Rain must be kept off the batteries in a carrier's hull, and they must be reachable without taking off the turning platform above. This piece closes the near half of the hull's top; another closes the far half.

- Datum: the sealing flange's top, and the axis of the platform's bearing.
- Hull walls: outer faces 396 mm apart, with M5 threads 38 mm below the flange, 40 and 170 mm from the axis.
- 3 mm foam on the flange, and in a ring 12 mm wide round the bearing, on a plate level with the flange; to be squeezed to 2 mm.
- The near end plate stands 547 mm from the axis and rises 8 mm above the flange. Platform fittings hang down to 11 mm above it.
- The bearing, 350 mm across, stays in place.
- The tracks run 12 mm outside the walls.
- One person takes it off; no loads but handling; 150 a year.

The only way out is lengthwise, over the end plate and under the platform. That leaves 3 mm of height for the roof, so it is a plain sheet without ribs or handles. At 1.5 mm it passes with 1.5 mm to spare.

It is DC01, laser-cut, bent into a U and powder-coated. The roof is 546.5 mm long, and its underside lies 2 mm above the flange, on the squeezed foam. A half-round cut of 354 mm clears the bearing and is open at the far end, so the cover slides off past it. The joint between the two halves is then only about 22 mm long on each side.

The legs are bent to 397 mm apart inside, so that they pass the walls with both coats on; the screws draw them in to 396 mm, as drawn. They reach 199.5 mm down. Four 5.5 mm holes take the screws. The sides stay flat, since the tracks pass close by.

CAD program (CadQuery, mm):

```python
"""Cover. z is the height above the ground, and the flange's top is at z = 568; the bearing's axis is at x = y = 0, and the near end at -y."""

import cadquery as cq

CLEAR = {3: 3.4, 4: 4.5, 5: 5.5, 6: 6.6, 8: 9, 10: 11, 12: 13.5, 16: 17.5, 24: 26}
WELD_PLAY = 0.5  # half the gap between the two covers
WALL_X = 193
WALL_T = 5
WALL_OUT = WALL_X + WALL_T
FRONT_Y = -547
COVER_T, COVER_R, COVER_Z, COVER_HEM = 1.5, 6, 570, 372
COVER_X = WALL_OUT + COVER_T  # bent 1 wider, its legs spring in under their screws; drawn as screwed on
COVER_SCREWS = [(y, 530) for y in (-170, -40, 40, 570)]  # the cover is parted under the deck
RING_OD = 350

low = FRONT_Y
high = -WELD_PLAY


def block(x, top, radius):
    """A block from the hem up, x to each side, with its long top edges rounded."""
    return (
        cq.Workplane("XY", origin=(0, low, COVER_HEM))
        .box(2 * x, high - low, top - COVER_HEM, centered=(True, False, False))
        .edges("|Y and >Z")
        .fillet(radius)
    )


ring = cq.Workplane("XY", origin=(0, 0, COVER_Z)).circle((RING_OD + 4) / 2).extrude(COVER_T)
screws = (
    cq.Workplane("YZ")
    .pushPoints([(y, z) for y, z in COVER_SCREWS if low < y < high])
    .circle(CLEAR[5] / 2)
    .extrude(COVER_X, both=True)
)

cover = (
    block(COVER_X, COVER_Z + COVER_T, COVER_R + COVER_T)
    .cut(block(WALL_OUT, COVER_Z, COVER_R))
    .cut(ring)
    .cut(screws)
)

result = cover
```
